Please design the lid over a robot vacuum's dirt bin. Datum: centre of the round opening, level with the top surface; x to the rear, z up, mm.

The opening has radius 124.2, cut off in front by a fixed strip whose rear edge is at x = -86.5 and whose top is at z = 0. A ledge of bore radius 117 at z = -4.5 stops the lid when it's pushed. It hinges about a pin at x = -98, z = -6.5 and opens 62 degrees. Two arms carry it: their plates have upper faces at z = -7 and slots for 2.2 mm screws at x = -76, y = ±43 and ±57.

A push-push latch has its mouth at x = 63 to 69.5, y = ±3.9. Its floor is at z = -14, and it holds under an overhang at z = -11.5 whose nose is at x = 67.1. A finger pushes there with 5 N. Indoor use, 300,000 a year.

A large visible plate at this volume is an ABS moulding, 2.5 mm thick, parted at its widest line so that the top stays clean. Its radius of 123.7 leaves 0.5 mm to the opening.

The front edge is the tight spot. The strip's top corner lies 13.2 mm from the hinge pin. A square edge would have its lower corner at 12.9 mm and hit the strip on opening. I slope the edge back by 1.1 mm toward the underside, and the nearest point then passes at 13.6 mm.

Four bosses reach down to the arms' plates, with 1.7 mm pilots. At the rear a tongue of 2.8 x 5.2 mm at its root goes down to the latch's floor. Its barb reaches 0.8 mm under the overhang, has a sloped lead-in, and is freed by one slide. A rib crosses the tongue's root. A solid root of 2.8 mm would be thicker than the plate, where about 60% of the plate, 1.5 mm, is the limit, and would leave a sink mark in the visible top. So a groove runs down the whole of the tongue's front face. At the root it is 2.8 mm wide and 1.3 mm deep, which leaves a back of 1.5 mm and two sides of 1.2 mm, and it widens a little toward the tip, so that the mould's core draws out. Six dimples show the finger where to push.

The model, in CadQuery:

```python
"""Lid. Its top surface, the brief's z = 0, is at z = 76 here; x and y are the brief's."""

import math
import cadquery as cq

WALL = 2.5
RIB = 1.5
DRAFT, RIB_DRAFT = 1, 0.6
SMALL_PILOT = 1.7
SMALL_BOSS = 4.6
TOP = 76
LID_R = 123.7
LID_EDGE = -85.7
HINGE_Y = 50
FOOT_X, FOOT_Y, FOOT_Z = -76, 7, 69
LATCH_X = 68
STRIKE_LOW = 62
DIMPLE_X, DIMPLE_Y, DIMPLE_PITCH, LID_LIP_X = 74.5, 2.2, 4.5, (-40, 30)
SIDES = (-1, 1)  # left, right
FAR = 230


def lean(height, angle=DRAFT):
    return abs(height) * math.tan(math.radians(angle))


def both(*points):
    """The points and their mirror images across the robot's middle."""
    return [(x, side * y) for x, y in points for side in SIDES]


def cones(points, d, root, tip, draft=RIB_DRAFT):
    """Round posts that are d across at their tips."""
    post = cq.Solid.makeCone(
        d / 2 + lean(tip - root, draft), d / 2, abs(tip - root),
        cq.Vector(0, 0, root), cq.Vector(0, 0, tip - root),
    )
    return cq.Workplane("XY").pushPoints(points).eachpoint(lambda loc: post.moved(loc))


under, widest, strike_x = TOP - WALL, TOP - 0.7, LATCH_X - 1
feet = both((FOOT_X, HINGE_Y - FOOT_Y), (FOOT_X, HINGE_Y + FOOT_Y))

lid = (
    cq.Workplane("XZ")
    .moveTo(0, under)
    .lineTo(LID_R - 1.1, under)
    .lineTo(LID_R, widest)
    .threePointArc((LID_R - 0.25, TOP - 0.2), (LID_R - 0.8, TOP))
    .lineTo(0, TOP)
    .close()
    .revolve(360, (0, 0, 0), (0, 1, 0))
)
edge = (
    cq.Workplane("XZ")
    .polyline([(-FAR, under - 1), (LID_EDGE + 1.7, under - 1), (LID_EDGE, widest), (LID_EDGE + 0.1, TOP + 1), (-FAR, TOP + 1)])
    .close()
    .extrude(FAR, both=True)
)
lid = lid.cut(edge)

lid = lid.union(cones(feet, SMALL_BOSS, under + 0.5, FOOT_Z))
pilots = cq.Workplane("XY", origin=(0, 0, FOOT_Z)).pushPoints(feet).circle(SMALL_PILOT / 2).extrude(under + 0.7 - FOOT_Z)
lid = lid.cut(pilots)

# A low lip along each side, and six dimples where a finger pushes
lip = (
    cq.Workplane("XZ")
    .polyline([(LID_R - 3.2, under), (LID_R - 2.9, under - 0.8), (LID_R - 1.5, under - 0.8), (LID_R - 1.1, under)])
    .close()
    .revolve(360, (0, 0, 0), (0, 1, 0))
)
lip_x0, lip_x1 = LID_LIP_X
slab = (
    cq.Workplane("XZ")
    .polyline([(lip_x0, under), (lip_x1, under), (lip_x1 - lean(1, 60), under - 1), (lip_x0 + lean(1, 60), under - 1)])
    .close()
    .extrude(FAR, both=True)
)
lid = lid.union(lip.intersect(slab))
dimples = both(*[(DIMPLE_X + k * DIMPLE_PITCH, DIMPLE_Y) for k in (-1, 0, 1)])
lid = lid.cut(cones(dimples, 1, TOP, TOP - 0.3, 30))

# Strike for the push latch, with a rib across its root and a lead-in under its barb
rib = cq.Workplane("XY", origin=(strike_x - 1.4, 0, under)).rect(RIB, 16).extrude(-0.7, taper=10)
strike = (
    cq.Workplane("XY", origin=(strike_x - 1.4, 0, under + 0.5))
    .rect(2.8, 5.2)
    .extrude(STRIKE_LOW - under - 0.5, taper=DRAFT)
)
lid = lid.union(rib).union(strike)

# groove down its front, against a sink mark in the top
grow = lean(under - STRIKE_LOW, RIB_DRAFT)
groove = (
    cq.Workplane("XY", origin=(strike_x - 3.25, 0, STRIKE_LOW))
    .rect(3.5 + 2 * grow, 2.8 + 2 * grow)
    .extrude(under - STRIKE_LOW, taper=RIB_DRAFT)
)
lid = lid.cut(groove)

barb = (
    cq.Workplane("XZ")
    .polyline([
        (strike_x - 1, STRIKE_LOW),
        (strike_x - 0.1, STRIKE_LOW),
        (strike_x + 0.9, STRIKE_LOW + 1.8),
        (strike_x + 0.9, STRIKE_LOW + 2.4),
        (strike_x - 1, STRIKE_LOW + 2.4),
    ])
    .close()
    .extrude(2.2, both=True)
)
result = lid.union(barb)
```
